Design the fixed half of the fold in a drone's arm. Take the arm's axis as x, outward, and the upright fold axis at x = 0, y = 28 mm. The inner arm, a 35 mm aluminium hexagon with 10 mm corner radii and flats on top and underneath, ends at x = -3. The moving half swings 114 degrees toward +y on an M5 bolt in 8 mm bushes; its knuckle fills z = ±17.7, and its 35 mm barrel lies on the axis. A nut sleeve closes over both halves. It needs a 44 x 4 mm thread, 1.6 deep, for three turns from x = 11.8, then a cone from 40.6 mm diameter at x = 26 to 37.6 at x = 47. An M3 bolt at x = 2.5, y = -29 holds a clip 36 mm high. Wires pass along the axis. The rotor lifts with 117 N at x = 387. 18,000 a year, outdoors.

The thrust bends the fold with 117 N x 387 mm = 45 N m. Thread, lugs and socket in one piece call for moulding, and PA6-GF30 has the strength.

A hexagonal socket with 2.6 mm walls takes 57 mm of the arm; taken as a round tube it would see about 17 MPa even without the arm inside. Its first 30 mm widen as a lead-in, and eight M3 screws on four sides hold the arm. A 30 mm hole in the end lets the wires through.

Half of the thread and cone stands out as a tongue on the -y side, away from the pivot, so the moving half can swing out toward +y. The tongue is bored 35.2 mm for the barrel. Between lugs and sleeve it is the weakest section: half of a 40.8 x 35.2 mm tube, with a section modulus of 1,490 mm³, takes the 45 N m at about 30 MPa. Moist PA6-GF30 breaks at about 100 MPa, so it holds. But where the lugs meet the tongue at x = 8, sharp corners could double the stress, and vibration could start a crack. So the tongue's outside runs into each lug with a 1 mm radius, which ends before x = 9, clear of the thread. Along the split the moving half lies too close for a fillet, so there a groove of the same radius is sunk into the lugs.

Two lugs start at z = ±17.9, which leaves the knuckle 0.2 mm on each side. They are 5.1 mm thick, with pockets 1.9 mm deep that keep the moulding thin, and carry both the pivot's bushes and the clip's bolt.

CAD program (CadQuery, mm):

```python
"""Inner hinge."""

import math
import cadquery as cq

PIVOT_Y = 28  # the fold pivot lies beside the tube
M3_CLEAR = 3.4
THREAD_FLANK, THREAD_CREST = 30, 0.25  # coarse threads in plastic: angle of a flank, share of the pitch that is crest
HEX_AF = 35
HEX_CORNER = 10
HINGE_SOCKET, HINGE_MOUTH, HINGE_END, HINGE_WALL, HINGE_PLAY = 60, 30, 3, 2.6, 0.15
HINGE_SCREWS, HINGE_SIDE_SEAT = (-52, -25), 21.6
LUG_IN, LUG_OUT, LUG_END = 17.9, 23, 8
LUG_ROUND = 1  # radius of the corners between lugs and tongue
BUSH_D = 8
BARREL_D = 35
LOCK_D, LOCK_PITCH, LOCK_THREAD_START, LOCK_THREAD_END, TONGUE_END = 44, 4, 11.8, 26, 47
LOCK_DEPTH = 1.6
LOCK_CONE = (40.6, 37.6)
CLIP_BOLT = (2.5, -29)
CLIP_BOLT_SINK = 1.5
HINGE_TOP_SEAT = HEX_AF / 2 + HINGE_PLAY + HINGE_WALL
LOCK_ROOT = LOCK_D - 2 * LOCK_DEPTH
Z = cq.Vector(0, 0, 1)


def tan(angle):
    return math.tan(math.radians(angle))


def inset(corners, by):
    """An anticlockwise outline with each side moved inward."""
    corners = [cq.Vector(*c) for c in corners]
    normals = [Z.cross((b - a).normalized()) for a, b in zip(corners, corners[1:] + corners[:1])]
    return [c + (m + n) * (by / (1 + m.dot(n))) for c, m, n in zip(corners, normals[-1:] + normals, normals)]


def drafted(corners, start, end, draft):
    """A prism that narrows by its draft from one height to the other."""
    a = [c + Z * start for c in inset(corners, 0)]
    b = [c + Z * end for c in inset(corners, abs(end - start) * tan(draft))]
    sides = [[a[i - 1], a[i], b[i], b[i - 1]] for i in range(len(a))]
    faces = [cq.Face.makeFromWires(cq.Wire.makePolygon(loop, close=True)) for loop in [a, *sides, b]]
    return cq.Workplane(obj=cq.Solid.makeSolid(cq.Shell.makeShell(faces)))


def peg(start, way, d, length, draft):
    """A round boss or hole, from its start along a direction, narrowing by its draft."""
    return cq.Workplane(
        obj=cq.Solid.makeCone(d / 2, d / 2 - length * tan(draft), length, cq.Vector(*start), cq.Vector(*way))
    )


def turned(profile):
    """Revolves a profile of (diameter, position along the axis) about x."""
    return cq.Workplane("XZ").polyline([(s, d / 2) for d, s in profile]).close().revolve(360, (0, 0, 0), (1, 0, 0))


def arm_bar(grow, start, end, draft=0):
    """The inner arm's rounded hexagon, grown on all sides, along x."""
    return (
        cq.Workplane("YZ", origin=(start, 0, 0))
        .polygon(6, (HEX_AF - 2 * HEX_CORNER) / math.cos(math.radians(30)))
        .offset2D(HEX_CORNER + grow)
        .extrude(end - start, taper=draft)
    )


def thread_turn():
    """One turn of the lock's right-hand thread about z."""
    crest = LOCK_D / 2
    flank = [(crest - down, THREAD_CREST * LOCK_PITCH / 2 + down * tan(THREAD_FLANK)) for down in (LOCK_DEPTH + 0.3, 0)]
    return (
        cq.Workplane("XZ")
        .polyline(flank + [(r, -z) for r, z in reversed(flank)])
        .close()
        .sweep(cq.Wire.makeHelix(LOCK_PITCH, LOCK_PITCH, crest), isFrenet=True)
        .rotate((0, 0, 0), (0, 0, 1), 90)
    )


def lower_side():
    """The space on the tongue's side of the split."""
    return cq.Workplane("XZ", origin=(0, -0.2, 0)).rect(4 * TONGUE_END, 4 * LOCK_D).extrude(LOCK_D)


def lock_half():
    """Half of the threaded cone that the sleeve closes over."""
    half = turned([(0, 0), (LOCK_ROOT, 0), (LOCK_ROOT, LOCK_THREAD_END - 0.5), (LOCK_CONE[0], LOCK_THREAD_END), (LOCK_CONE[1], TONGUE_END), (0, TONGUE_END)])
    turn = thread_turn()
    for i in range(3):
        half = half.union(
            turn.translate((0, 0, LOCK_THREAD_START + LOCK_PITCH * i)).rotate((0, 0, 0), (0, 1, 0), 90)
        )
    return half.intersect(lower_side())


LUG_PLAN = [(-3, -34), (LUG_END, -34), (LUG_END, 32), (4, 36), (-14, 36), (-18, 31), (-18, 16), (-3, 3)]
LUG_POCKETS = [[(-1, -24), (6, -24), (6, -13), (-1, -13)], [(-1, -11), (6, -11), (6, 1), (-1, 1)], [(1, 3), (6, 3), (6, 21), (1, 21)],
               [(-1, 5), (-1, 21), (-3, 21), (-9, 12)], [(-11, 13), (-5, 23), (-7, 25), (-16, 21), (-16, 17)], [(-16, 23), (-7, 27), (-6, 34), (-13, 34), (-16, 30)]]


def hinge_lug():
    lug = drafted(LUG_PLAN, LUG_IN, LUG_OUT, 1)
    for cell in LUG_POCKETS:
        lug = lug.cut(drafted(cell, LUG_OUT, LUG_OUT - 1.9, 2))
    return lug


def lug_fillets():
    """Round the tongue's outside into both lugs; they sink a little into each."""
    r, x = LOCK_ROOT / 2 + LUG_ROUND, LUG_END + LUG_ROUND
    ring = turned([(2 * r - 3, LUG_END - 1), (2 * r, LUG_END - 1), (2 * r, x), (2 * r - 3, x)])
    torus = cq.Workplane("XZ").moveTo(x - 0.08, r - 0.02).circle(LUG_ROUND).revolve(360, (0, 0, 0), (1, 0, 0))
    return (
        ring.cut(torus)
        .intersect(lower_side())
        .cut(cq.Workplane("XY").box(4 * LUG_END, 2 * LOCK_D, 2 * LUG_IN))
    )


def hinge_socket():
    room = arm_bar(HINGE_PLAY, HINGE_MOUTH - HINGE_SOCKET, -HINGE_END)
    return room.union(
        arm_bar(HINGE_PLAY + HINGE_MOUTH * tan(0.75), -HINGE_SOCKET, HINGE_MOUTH - HINGE_SOCKET, draft=0.75)  # lead-in
    )


tongue, lug, socket = lock_half(), hinge_lug(), hinge_socket()
hinge = (
    tongue
    .cut(cq.Workplane("YZ").circle((BARREL_D + 0.2) / 2).extrude(TONGUE_END))
    .union(arm_bar(HINGE_PLAY + HINGE_WALL, -HINGE_SOCKET, 0))
    .union(lug)
    .union(lug.mirror("XY"))
    .union(lug_fillets())
)

# round corner at the split, sunk into the lugs to clear the moving half
hinge = hinge.cut(
    cq.Workplane("XY").center(LUG_END, LUG_ROUND - 0.22).circle(LUG_ROUND).extrude(LUG_OUT, both=True)
)

for side in (1, -1):
    for s in HINGE_SCREWS:
        hinge = hinge.union(peg((s, side * HINGE_SIDE_SEAT, 0), (0, -side, 0), 7, 3, -10))
    hinge = hinge.union(peg((sum(HINGE_SCREWS) / 2, 0, side * (HINGE_TOP_SEAT + 1.2)), (0, 0, -side), 11, 2.5, -10))

hinge = hinge.cut(socket)
hinge = hinge.cut(peg((-HINGE_END, 0, 0), (1, 0, 0), 30, HINGE_END, 2))  # cable way

for plane in ("XY", "XZ"):
    hinge = hinge.cut(
        cq.Workplane(plane).pushPoints([(s, 0) for s in HINGE_SCREWS]).circle(M3_CLEAR / 2).extrude(HEX_AF, both=True)
    )

hinge = (
    hinge
    .cut(cq.Workplane("XY").center(0, PIVOT_Y).circle(BUSH_D / 2).extrude(LUG_OUT, both=True))
    .cut(cq.Workplane("XY").center(*CLIP_BOLT).circle(M3_CLEAR / 2).extrude(LUG_OUT, both=True))
    .cut(peg((*CLIP_BOLT, LUG_OUT), (0, 0, -1), 6, CLIP_BOLT_SINK, 2))
)

result = hinge
```
